- Carries a machine's table on two ball rows along a 12 x 8 rail.
- Datum: rail foot z = 0, rail centre x = 0, mid-length y = 0.
- Table: top at z = 13, width 27, both within 0.04; four M3 at x, y = ±10, 3.5 of full thread. One side is the datum and must be recognisable.
- Bed shoulder beside the rail: 2.5 high.
- Balls, 2.381: loaded at x = ±6.25, z = 5.7, contact at 45 degrees, 0.004 clearance; returning freely at x = ±10.65, same height. Load squeezes a ball up to 0.017.
- End caps seat at y = ±16.2. Each has M1.6 screws at x = ±7.7, z = 10.1, entering 2.8, and pins 1.4 x 1.4 long at x = ±11, z = 10.2.
- Load: 5.88 kN down, up or sideways, one at a time.
- Oily workshop air; must start from standard bar.
- 100,000 a year.

The raceways must be hard and the outside should need no coating, so this is 440C, milled from flat bar, vacuum hardened and ground. All holes are made soft.

The channel, 12.6 wide and 8.4 high, clears the rail by 0.3 and 0.4. Over it the web is 4.0 thick. Under a load down or up, balls push each leg outward with 2.94 kN; sideways, one leg takes all 5.88 kN: 5,880 × 4.7 × 6 / (32.4 × 4.0²) = 320 MPa, and the pull adds 5,880 / (32.4 × 4.0) = 45. Hardened 440C yields at about 1,900.

Return bores of 2.6 leave 1.9 to the raceways. The M3 holes are drilled 5.25 deep with flat bottoms, 0.75 above the bores; a 140-degree point would leave 0.4.

Raceways fall away by 0.02 over the last 3 mm, more than a ball is squeezed, so load comes on gradually. Cones at raceway and bore ends lead balls in.

A strip 0.6 deep parts the top into two lands, which leaves less to grind. A fine vee groove marks the datum side.

The model, in FreeCAD:

```python
"""Carriage body."""

import math

import FreeCAD as App
import Part
from FreeCAD import Vector

MOUTH = 0.2  # chamfer at the mouth of a hole
BALL_X, BALL_Z = 6.25, 5.7  # centre line of a loaded row
BALL_D, PLAY = 2.381, 0.004  # 3/32 inch; the play is set by the balls' grade
RACE_R, CONTACT = 1.25, 45  # gothic arch
RACE_SHIFT = RACE_R - (BALL_D + PLAY) / 2  # from a ball's centre to a flank's centre
TURN_R, BORE_D = 2.2, 2.6  # turns and return bores
BORE_X = BALL_X + 2 * TURN_R
BODY_L, BODY_W, BODY_TOP, BODY_FOOT, BODY_CHAMFER = 32.4, 27, 13, 3, 0.4
STRIP_W, STRIP_DEPTH = 13.4, 0.6  # unground strip between the lands
MARK_Z, MARK_DEPTH = 7.4, 0.2  # vee groove that marks the datum side
CHANNEL_W, CHANNEL_TOP, CHANNEL_R = 12.6, 8.4, 1
CROWN, CROWN_L = 0.02, 3  # each end of a raceway falls away by more than a ball is squeezed
LEAD_IN_D, LEAD_IN_ANGLE = 2.7, 60  # cone at each end of raceways and bores
MOUNT_PITCH, MOUNT_D = 20, 3  # four M3
MOUNT_LEAD, MOUNT_TAPPED, MOUNT_DRILLED = 0.5, 4.5, 5.25  # 3.5 of full thread and the tap's lead
SCREW_X, SCREW_Z = 7.7, 10.1
SCREW_D, SCREW_LEAD, SCREW_TAPPED, SCREW_DRILLED = 1.6, 0.35, 4, 4.6  # M1.6, with 3.3 of full thread
PIN_X, PIN_Z, PIN_HOLE, PIN_DRILLED = 11, 10.2, 1.5, 2  # locates the cap
DRILL_POINT = 140
MOUNTS = [(i * MOUNT_PITCH / 2, j * MOUNT_PITCH / 2) for i, j in ((1, 1), (-1, 1), (-1, -1), (1, -1))]
DOWN = Vector(0, 0, -1)


def pair(x, z):
    """A place and its mirror image."""
    return [(x, z), (-x, z)]


def flank_centres(side):
    """Centres of the two arcs of the +x raceway: side is -1 in the rail, 1 in the body."""
    angle = math.radians(CONTACT)
    dx, dz = RACE_SHIFT * math.cos(angle), RACE_SHIFT * math.sin(angle)
    return [(BALL_X - side * dx, BALL_Z + s * dz) for s in (-1, 1)]


def raceway(side, stock):
    """The +x gothic arch; a ball touches each flank at the contact angle."""
    (x, low), (x, high) = flank_centres(side)
    r = RACE_R - stock
    half = math.sqrt(r**2 - ((high - low) / 2) ** 2)
    left, right = Vector(x - half, BALL_Z, 0), Vector(x + half, BALL_Z, 0)
    upper = Part.Arc(right, Vector(x, low + r, 0), left)
    lower = Part.Arc(left, Vector(x, high - r, 0), right)
    return Part.Wire([upper.toShape(), lower.toShape()])


def both_sides(shape):
    """A shape and its mirror image."""
    return [shape, shape.mirror(Vector(0, 0, 0), Vector(1, 0, 0))]


def body_section():
    w, c = BODY_W / 2, BODY_CHAMFER
    strip = STRIP_W / 2
    points = [
        (-w, BODY_FOOT + c),
        (-w + c, BODY_FOOT),
        (w - c, BODY_FOOT),
        (w, BODY_FOOT + c),
        (w, MARK_Z - MARK_DEPTH),
        (w - MARK_DEPTH, MARK_Z),
        (w, MARK_Z + MARK_DEPTH),
        (w, BODY_TOP - c),
        (w - c, BODY_TOP),
        (strip + STRIP_DEPTH, BODY_TOP),
        (strip, BODY_TOP - STRIP_DEPTH),
        (-strip, BODY_TOP - STRIP_DEPTH),
        (-strip - STRIP_DEPTH, BODY_TOP),
        (-w + c, BODY_TOP),
        (-w, BODY_TOP - c),
    ]
    return Part.Face(Part.makePolygon([Vector(x, z, 0) for x, z in points + points[:1]]))


def point(d, angle):
    """Length of a drill's point."""
    return d / 2 / math.tan(math.radians(angle / 2))


def drilled(d, depth, angle=DRILL_POINT):
    """A blind hole along -z with the drill's point; without depth, a spotted cone."""
    profile = Part.makePolygon([
        Vector(0, 0, 1),
        Vector(0, 0, -depth - point(d, angle)),
        Vector(d / 2, 0, -depth),
        Vector(d / 2, 0, 1),
        Vector(0, 0, 1),
    ])
    return Part.Face(profile).revolve(Vector(0, 0, 0), Vector(0, 0, 1), 360)


def crowns():
    """What is ground away at one end of the body's raceways, so that a ball takes its load gradually."""
    sections = [
        raceway(1, stock).translated(Vector(0, 0, -depth))
        for depth, stock in ((0, -CROWN), (CROWN_L, 0))
    ]
    return both_sides(Part.makeLoft(sections, True))


def both_ends(length):
    """The end faces of rail or body, with z pointing out."""
    face = App.Placement(Vector(0, -length / 2, 0), App.Rotation(Vector(1, 0, 0), 90))
    return [
        App.Placement(Vector(0, 0, 0), App.Rotation(Vector(0, 0, 1), turn)) * face
        for turn in (0, 180)
    ]


# Drawn in XY and extruded along z, then laid along y
along = Vector(0, 0, BODY_L)
body = body_section().extrude(along)
channel = Part.makeBox(CHANNEL_W, 2 * CHANNEL_TOP, BODY_L, Vector(-CHANNEL_W / 2, -CHANNEL_TOP, 0))
channel = channel.makeFillet(CHANNEL_R, [e for e in channel.Edges if abs(e.Length - BODY_L) < 1e-6])
body = body.cut(channel)
for race in both_sides(Part.Face(raceway(1, 0)).extrude(along)):
    body = body.cut(race)
lay = App.Placement(Vector(0, BODY_L / 2, 0), App.Rotation(Vector(1, 0, 0), 90))
body = body.transformed(lay.toMatrix())

for x, y in MOUNTS:
    mouth = Vector(x, y, BODY_TOP)
    body = body.cut(Part.makeCylinder(MOUNT_D / 2, MOUNT_TAPPED, mouth, DOWN))
    body = body.cut(drilled(MOUNT_D + 2 * MOUTH, 0, 90).translated(mouth))
    # flat-bottomed, to keep clear of the return bore
    body = body.cut(Part.makeCylinder((MOUNT_D - MOUNT_LEAD) / 2, MOUNT_DRILLED, mouth, DOWN))

for end in both_ends(BODY_L):
    tools = crowns()
    for x, z in pair(BORE_X, BALL_Z):
        tools.append(Part.makeCylinder(BORE_D / 2, BODY_L / 2, Vector(x, z, 0), DOWN))
        tools.append(drilled(LEAD_IN_D, 0, LEAD_IN_ANGLE).translated(Vector(x, z, 0)))
    for x, z in pair(BALL_X, BALL_Z):
        tools.append(drilled(LEAD_IN_D, 0, LEAD_IN_ANGLE).translated(Vector(x, z, 0)))
    for x, z in pair(SCREW_X, SCREW_Z):
        tools.append(Part.makeCylinder(SCREW_D / 2, SCREW_TAPPED, Vector(x, z, 0), DOWN))
        tools.append(drilled(SCREW_D - SCREW_LEAD, SCREW_DRILLED).translated(Vector(x, z, 0)))
    for x, z in pair(PIN_X, PIN_Z):
        tools.append(drilled(PIN_HOLE, PIN_DRILLED).translated(Vector(x, z, 0)))
    for tool in tools:
        body = body.cut(tool.transformed(end.toMatrix()))

result = body.removeSplitter()
Part.show(result)
```
